- Keeps a small caster's fork from tipping off its ball ring.
- Datum: the swivel axis and the flat underside of the fork; heights are downward.
- Pivot pin: 6 diameter. Its head is 8.5 across, with its upper face at 1.1. The cup sits between head and fork.
- The fork's underside is flat out to radius 7; beyond that a pressed groove bulges down.
- The wheel, 25 diameter, has its axis at 14.0 and 13 behind the swivel.
- The wheel carries up to 8.5 N at 13 from the axis, but the balls run at only 9, so the fork's far side presses down on the cup.
- The fork must swivel freely. Greased, indoors, must not rust.
- 40,000 a year.

The load acts outside the ball ring, so it tips the fork about the nearest balls. The cup's flat reaches about 4.6 from the axis on the far side, and there it takes 8.5 x (13 - 9) / (9 + 4.6) = 2.5 N. A thin pressing is enough.

The sheet is 0.8 mm DC01, zinc plated. In the 1.1 space between fork and pin head it leaves 0.3 for free swivelling. The hole is 6.2 on the 6 mm pin.

The cup is 13.5 in diameter, so it ends inside the fork's bulging groove. Its flat top covers the whole pin head. The rim is turned down by 1.1, which stiffens the thin sheet and closes round the head. The rim still passes the wheel by about 0.8 mm.

It is blanked, dished, trimmed and pierced.

The model, in build123d:

```python
"""Caster cup. Lies between the pivot pin's head and the fork, and takes the fork's tilt.

z points up the swivel axis, from the top of the caster's plate; the fork's flat underside is at z = -4.7.
"""

from build123d import *

RUNNING_PLAY = 0.2
CASTER_T = 1
FORK_Z = -3.7
KINGPIN_D, KINGPIN_HEAD_D, CUP_D, CUP_T, CUP_H, SWIVEL_PLAY = 6, 8.5, 13.5, 0.8, 1.1, 0.3


def outline(corners, plane=Plane.XY):
    """A closed sketch through corners (x, y); a third number rounds that corner."""
    with BuildSketch(plane) as sketch:
        with BuildLine():
            Polyline([corner[:2] for corner in corners], close=True)
        make_face()
        for x, y, *radius in corners:
            if radius:
                fillet(sketch.vertices().sort_by_distance((x, y, 0))[0], radius[0])
    return sketch.sketch


def turned(corners):
    """A round body about z, from the corners (radius, z) of its section."""
    with BuildPart() as body:
        revolve(outline(corners, Plane.XZ), Axis.Z)
    return body.part


def other_face(corners, thickness):
    """The underside of a pressed section, whose upper face runs outward through corners."""
    points = [Vector(corner[:2]) for corner in corners]
    ways = [(b - a).normalized() for a, b in zip(points, points[1:])]
    moved = []
    for point, corner, before, after in zip(points, corners, [ways[0], *ways], [*ways, ways[-1]]):
        normal = Vector((before + after).Y, -(before + after).X)
        spot = point + normal * (thickness / (1 + before.dot(after)))
        change = thickness if before.cross(after).Z > 0 else -thickness
        moved.append((spot.X, spot.Y, *[radius + change for radius in corner[2:]]))
    return moved


def under(corners, bottom):
    """All that lies under a round pressed face, down to bottom."""
    return turned([*corners, (corners[-1][0], bottom), (0, bottom)])


CUP_Z = FORK_Z - CASTER_T - SWIVEL_PLAY
CUP_FACE = [(0, CUP_Z), (KINGPIN_HEAD_D / 2 + 1, CUP_Z, CUP_T + 0.8), (CUP_D / 2 - 0.3, CUP_Z - CUP_H, 0.8), (CUP_D, CUP_Z - CUP_H)]

with BuildPart() as cup:
    add(under(CUP_FACE, -10))
    add(under(other_face(CUP_FACE, CUP_T), -10), mode=Mode.SUBTRACT)
    Cylinder(CUP_D / 2, 20, mode=Mode.INTERSECT)
    Hole((KINGPIN_D + RUNNING_PLAY) / 2)

result = cup.part
```
